Our collector cabinet is stacked from three welded modules. At three levels a strip along the front wall and one along the rear wall complete the inner rim at which the modules are bolted. One design should serve all six places, so we need 360 a year.

Measured from the cabinet's centre:
- The wall's inner face is at 697. Strips along the side walls fill the corners, and leave 647 free to each side of the middle.
- M10 bolts stand on a line at 672, at 195 and 570 to each side. Some strips carry weld nuts with a 12.4 pilot, others let the bolts through.
- In the middle of the same line, some strips hold the 12.3 foot of a guide pin, and others receive an 11 mm pin from below.
- Spacers of 22 diameter surround the bolts, with sponge between them.

Suction of 4.7 kPa on 161 mm of wall loads the strip inward with 0.76 N/mm. Expect oil mist.

One strip must act as nut carrier, bolt flange and pin guide, and also hold the wall's edge straight.

It is a flat bar shape of 50 x 1,294 x 6 mm, laser cut from S235, then welded in and powder coated with its module. The length fills the gap between the side strips. The width puts the bolt line in its middle and gives the 22 mm spacers a full seat.

All five holes are 12.5. That centres the 12.4 pilot of a weld nut, passes an M10 bolt, seats the 12.3 foot of a guide pin and lets an 11 mm pin enter with 0.75 to spare all round. So the six strips are identical.

Against suction the strip works as a beam lying flat. The moment is 0.76 x 1,294² / 8 = 159 N m, and at the middle hole the section modulus is about 2,460 mm³. The stress is about 65 N/mm², well under the yield of 235.

The model, in CadQuery:

```python
"""End flange. The origin is the middle of its bolt line, 672 from the cabinet's centre; y runs along the wall, and z = 0 is the underside."""

import cadquery as cq

PILOT = {10: 12.5, 16: 18.8}  # the hole that centres a weld nut
WIDTH = 1400
WALL = 3
HALF = WIDTH / 2
INNER = HALF - WALL
FLANGE_W = 50
FLANGE_T = 6
MODULE_BOLT = 10
FLANGE_BOLTS = (-570, -195, 195, 570)
w = FLANGE_W
h = 2 * (INNER - FLANGE_W)
t = FLANGE_T
holes = [(0, y) for y in (0, *FLANGE_BOLTS)]

result = (
    cq.Workplane("XY")
    .rect(w, h)
    .pushPoints(holes)
    .circle(PILOT[MODULE_BOLT] / 2)
    .extrude(t)
)
```
